- Covers the bare piston rod between an air cylinder's nose and the tool on the rod's end, when the rod is in.
- Datum: the front face of a flat ring on the cylinder's cap, where the cover seats.
- The nose stands 18.5 mm out of that face, with an M22 × 1.5 thread.
- The rod is a hexagon, 8.2 across flats. Its M8 jam nut is 13 across flats and 15 across corners. The nut is fitted first, so the cover must pass over it.
- With the rod in, the nut starts 56.5 mm from the datum and the tool's plate 60.5 mm. The plate must not strike the cover.
- The cylinder's cap is 27 mm across. A lead runs alongside, so at most 30 mm outside.
- No load but handling. It rides on a moving arm, so light is better. Dry room, one a year.

With no load to carry, mass and machining decide. Black acetal bar turns cleanly, needs no finish and makes a 24 g part, about half of what aluminium would weigh.

The outside is 27 mm, flush with the cap. The length of 58 mm covers the rod and the first 1.5 mm of the jam nut, and leaves 2.5 mm to the tool's plate.

The rear 20 mm is threaded M22 × 1.5, a little deeper than the nose is long, so the end face seats on the ring before the nose bottoms. The thread's 20.4 mm core bore goes on to 23 mm, which gives the tool room at the end.

From there a 17 mm bore goes through. It passes the nut's 15 mm corners with 1 mm on each side. A small countersink at the front leads the nut in as the rod returns.

Outside, bore and thread are turned in one chucking; the part is then reversed, faced to length and chamfered.

CAD program (CadQuery, mm):

```python
"""Sleeve."""

import cadquery as cq

CAP_D = 27
NOSE_D = 22
SLEEVE_L = 58
SLEEVE_THREAD, SLEEVE_MINOR, SLEEVE_MINOR_D, SLEEVE_WAY = 20, 23, 20.4, 17

sleeve = (
    cq.Workplane("XY")
    .circle(CAP_D / 2)
    .extrude(SLEEVE_L)
    .edges("%CIRCLE")
    .chamfer(0.5)
    .faces("<Z")
    .workplane()
    .hole(NOSE_D, SLEEVE_THREAD)
    .faces("<Z")
    .workplane()
    .hole(SLEEVE_MINOR_D, SLEEVE_MINOR)
    .faces(">Z")
    .workplane()
    .cskHole(SLEEVE_WAY, SLEEVE_WAY + 1, 90)
)

result = sleeve
```
